Where a drone's carbon arm enters its aluminium socket, spray and grit collect in the joint. Please design a cover for that joint.

The arm tube is 50 mm outside. The socket ends in a flat face square to the tube, 60 mm across, and its chamfered mouth is 51.7 mm wide. A 2 mm clamping slit in the socket's side needn't be covered. Beyond the face the tube is bare for more than 500 mm, and its far end is open when the cover is fitted. The cover carries no load but must stay against the face through vibration and daily hosing, in sun and crop chemicals. It shouldn't mark or need holes in the tube. 1,600 a year.

A rubber ring that grips the tube by its own stretch needs no fastener, no glue and no hole in the carbon. EPDM stands up to sun, water and many crop chemicals. The ring is pressed in a mould round a mandrel.

Its bore is 48.8 mm, so the 50 mm tube stretches it by 2.5 per cent. That is enough to hold it in place, yet a fitter can still slide it along from the tube's open end.

The outside is 56 mm. With a 1 mm rounded edge the flat end still reaches 54 mm, past the 51.7 mm mouth all round, and stays inside the 60 mm face. A length of 22 mm gives a long band of grip and keeps the ring from tilting. The outer end has a larger, 2 mm radius.

The part in build123d (millimetres):

```python
"""Tube collar. Rubber sleeve, stretched on to the arm tube, that covers the socket's mouth."""

from math import radians, sin, tan
from build123d import *

TUBE_D = 50
UP = (0, 0, 1)


def outline(points, on=Plane.XY):
    """A sketch through corners (x, y) or (x, y, radius)."""
    runs = []
    for k, p in enumerate(points):
        here, r = Vector(p[:2]), p[2] if len(p) > 2 else 0
        a, b = ((Vector(points[j % len(points)][:2]) - here).normalized() for j in (k - 1, k + 1))
        half = radians(a.get_angle(b)) / 2
        runs.append([here + a * r / tan(half), here + (a + b).normalized() * (r / sin(half) - r), here + b * r / tan(half)] if r else [here])
    edges = [Edge.make_three_point_arc(*run) for run in runs if len(run) == 3]
    edges += [Edge.make_line(a[-1], b[0]) for a, b in zip(runs, runs[1:] + runs[:1]) if (a[-1] - b[0]).length > 1e-5]
    face = Face(Wire(edges))
    return on.location * (face if face.normal_at().Z > 0 else -face)


def spin(profile, mode=Mode.ADD, at=(0, 0, 0), along=UP):
    """Revolves corners (r, z) about an axis."""
    revolve(Plane(at, z_dir=along).location * outline(profile, Plane.XZ), Axis(at, along), mode=mode)


COLLAR_D, COLLAR_BORE, COLLAR_L = 56, TUBE_D - 1.2, 22

with BuildPart() as collar:
    spin([(COLLAR_BORE / 2, 0), (COLLAR_D / 2, 0, 1), (COLLAR_D / 2, COLLAR_L, 2), (COLLAR_BORE / 2, COLLAR_L)])

result = collar.part
```
